Where a steering unit's leads leave for the vehicle, they twist and get pulled at every turn. This bar holds them down on a block, so that no pull reaches the connections.

- Block: a flat face with five leads sunk flush in it, and pilot holes for two 3.5 × 16 mm tapping screws, 57 mm apart.
- On these lie five more leads, of 6, 4, 6, 4 and 6 mm, at −19, −10, 0, 10 and 19 mm from the middle.
- Each pair is to be squeezed by 1 mm, which takes about 50 N. The middle pair must be held as well as the outer ones.
- The block's face is 12 mm long along the leads.
- Room over the face: 70 mm wide up to 10 mm high, then 50 mm wide up to 20 mm. The two screw heads may stand up to 13 mm high. The slewing ring that bounds this room is mounted after the bar is screwed down; until then the way is free for a driver.
- Quantity: 600 a year.

Five pairs at 50 N push up with 250 N between screws 57 mm apart, so the danger is a bar that bows and lets the middle leads go.

The bar is 66 × 12 mm and 9 mm thick. Its slots are each 1 mm shallower than their lead, which gives the squeeze when the bar meets the block. Over a 6 mm lead that leaves only 4 mm of material, too limp in nylon. A raised back, 8 mm high, makes it 12 mm over the middle lead. Taken as a beam of that depth, with PA12 at 1,700 MPa, it bows about 0.2 mm, well under the squeeze. The back's ends slope at 45° and stop short of the screws, so a driver reaches them.

Laser-sintered PA12 needs no mould for slots of two sizes, and is kind to the jackets. The screw holes are 4 mm, clear of the thread.

The model, in CadQuery:

```python
"""Cable clamp. Presses each upper lead on its lower one; its raised back keeps it from bowing off the middle ones."""

import cadquery as cq

CLAMP_W = 66
CLAMP_L = 12
CLAMP_T = 9
CLAMP_SCREW_X = 28.5
CLAMP_GRIP = 1
CLAMP_BACK_W, CLAMP_BACK_H = 49, 8
TAPPING_CLEARANCE = 4
LEAD_PAIRS = [(-19, 6, 6), (-10, 8.5, 4), (0, 8.5, 6), (10, 8.5, 4), (19, 7, 6)]  # x, the lower lead, the upper


def lead_slots(place, layer, grip):
    """Sections of one layer's leads in the clamp, each open toward the clamp's face at place."""
    side = 1 if layer else -1
    sketch = cq.Workplane(place)
    for x, *pair in LEAD_PAIRS:
        sketch = sketch.moveTo(x, -side * grip).slot2D(2 * pair[layer], pair[layer], 90)
    return sketch


clamp = (
    cq.Workplane("XY")
    .box(CLAMP_W, CLAMP_L, CLAMP_T, centered=(True, True, False))
    .edges("|Z")
    .fillet(2)
    .faces(">Z")
    .workplane()
    .rarray(2 * CLAMP_SCREW_X, 1, 2, 1)
    .hole(TAPPING_CLEARANCE)
)
back = (
    cq.Workplane("XZ")
    .polyline(
        [
            (-CLAMP_BACK_W / 2, CLAMP_T),
            (CLAMP_BACK_W / 2, CLAMP_T),
            (CLAMP_BACK_W / 2 - CLAMP_BACK_H, CLAMP_T + CLAMP_BACK_H),
            (-CLAMP_BACK_W / 2 + CLAMP_BACK_H, CLAMP_T + CLAMP_BACK_H),
        ]
    )
    .close()
    .extrude(CLAMP_L / 2, both=True)
)
clamp = clamp.union(back).cut(lead_slots("XZ", 1, CLAMP_GRIP).extrude(CLAMP_L, both=True))

result = clamp
```
